- Spacer between a hanging robot arm's square foot (270 mm) and the steel plate above it. The foot must sit 20 mm below the plate, clear of a cover sheet and its screw heads.
- Datum: the centre, seen from above.
- Four M12 screws pass from foot to plate at (±110, ±110).
- Two 8 mm dowels locate the foot, at (−110, 75) and (110, −85).
- The plate has two M8 threads, 16 mm deep, at (0, ±100), to hold the spacer before the arm is lifted on.
- The cover sheet's opening leaves 140 mm to each side and 136 mm towards −y.
- Worst load: 3.8 kN m of twist about the vertical when the arm hits an end stop.
- 40 a year; the laser cuts steel up to 20 mm.

The gap is 20 mm and so is our laser's limit, so one plain S235 plate does the job without milling its outline. It is 266 mm square with 30 mm corners, which leaves 7 mm to the cover sheet at the sides and 3 mm at the front.

The four M12 holes are 13.5 mm, since the screws only clamp. In a crash each carries 3,800 / 0.156 / 4 = 6.1 kN through friction, or about 41 kN of clamping at 0.15. The dowel holes are drilled and reamed in a jig, because a laser-cut hole is too rough to locate the arm.

The two M8 holes are countersunk from below. Their heads end flush with the surface, and the foot bears on a flat face.

The model, in CadQuery:

```python
"""Riser."""

import cadquery as cq

CLEARANCE = {3: 3.4, 4: 4.5, 5: 5.5, 6: 6.6, 8: 9, 10: 11, 12: 13.5}
FOOT_CORNER_R = 30
FOOT_BOLT_SPAN = 220
FOOT_DOWEL = 8
FOOT_DOWELS = [(110, 75), (-110, -85)]
RISER, RISER_THICK = 266, 20

RISER_SCREWS = [(0, -100), (0, 100)]


def foot_dowel_spots():
    """Seen from above; FOOT_DOWELS has them as seen from below, where x runs the other way."""
    return [(-x, y) for x, y in FOOT_DOWELS]


riser = (
    cq.Workplane("XY")
    .box(RISER, RISER, RISER_THICK, centered=(True, True, False))
    .edges("|Z")
    .fillet(FOOT_CORNER_R)
    .faces(">Z")
    .workplane(origin=(0, 0, RISER_THICK))
    .rarray(FOOT_BOLT_SPAN, FOOT_BOLT_SPAN, 2, 2)
    .hole(CLEARANCE[12])
    .faces(">Z")
    .workplane(origin=(0, 0, RISER_THICK))
    .pushPoints(foot_dowel_spots())
    .hole(FOOT_DOWEL)
    .faces("<Z")
    .workplane(origin=(0, 0, 0))
    .pushPoints(RISER_SCREWS)
    .cskHole(CLEARANCE[8], 2 * 1.12 * 8, 90)  # ISO 10642
)

result = riser
```
